Air filters 48 mm deep stand in two rows on a sloping coil, leaning back against its front plate, and this piece holds the upper row's top edge along the full width; one per air conditioner, 300 a year. Measured along the slope from the coil's upper end, the filters stop 13 mm below it and must be free to rise those 13 mm, since that is how they are lifted out of their lower rail; their frames are 15 mm wide and the fleece inside must stay uncovered in use. The front plate continues 18 mm above the coil's end, with holes for 4.8 mm tapping screws 12 mm up, at 250 and 700 mm to each side of the middle, and end plates 1,550 mm apart bound the space; the air is dry and filters are changed without tools.

The filters already lean on the coil and the air presses them there, so the rail only has to stop the top edge from tipping out.

Its web lies at the coil's end, which leaves the full 13 mm of lift. From there a lip hangs 25 mm down in front. At rest it covers 25 - 13 = 12 mm of the filter, inside the 15 mm frame, so no fleece is lost. It stands 1.75 mm clear of the frames, so they slide.

At the back a 20 mm flange turns up against the front plate, with four 5.3 mm holes for the screws. The rail is 1,548 mm long, 1 mm short of each end plate. It is 1.5 mm galvanised steel, laser-cut and folded twice, and needs no paint in dry air.

The part in FreeCAD (millimetres):

```python
"""Top filter rail, drawn upside down.

z = 0 is the coil's upper end, and z runs down the slope;
y = 0 is the filters' front, and y runs toward the coil.
"""

import FreeCAD as App
import Part
from FreeCAD import Vector

THIN = 1.5  # sheet gauge; the inside bend radius is one thickness
CLEAR = 5.3
RAIL_SCREWS = (-700, -250, 250, 700)
FILTER_D = 48
TOP_LIP = 25
COIL_X = 777

lip = TOP_LIP
front = -2.5 - THIN / 2
half = COIL_X - 3

# the section, with square corners
section = [
    (front, lip),
    (front, -THIN),
    (FILTER_D - THIN, -THIN),
    (FILTER_D - THIN, -20),
    (FILTER_D, -20),
    (FILTER_D, 0),
    (front + THIN, 0),
    (front + THIN, lip),
]


def bend(shape, y, z):
    """Selects the edge along x at this corner of the section."""
    corner = Vector(0, y, z)
    return min(shape.Edges, key=lambda e: e.CenterOfMass.distanceToPoint(corner))


outline = Part.makePolygon([Vector(-half, y, z) for y, z in section + section[:1]])
rail = Part.Face(outline).extrude(Vector(2 * half, 0, 0))
rail = rail.makeFillet(
    THIN, [bend(rail, front + THIN, 0), bend(rail, FILTER_D - THIN, -THIN)]
)
rail = rail.makeFillet(
    2 * THIN, [bend(rail, front, -THIN), bend(rail, FILTER_D, 0)]
)

# screw holes in the rear flange
holes = [
    Part.makeCylinder(
        CLEAR / 2, 2 * THIN, Vector(x, FILTER_D - THIN, -12), Vector(0, 1, 0)
    )
    for x in RAIL_SCREWS
]
rail = rail.cut(holes)

result = rail
Part.show(result)
```
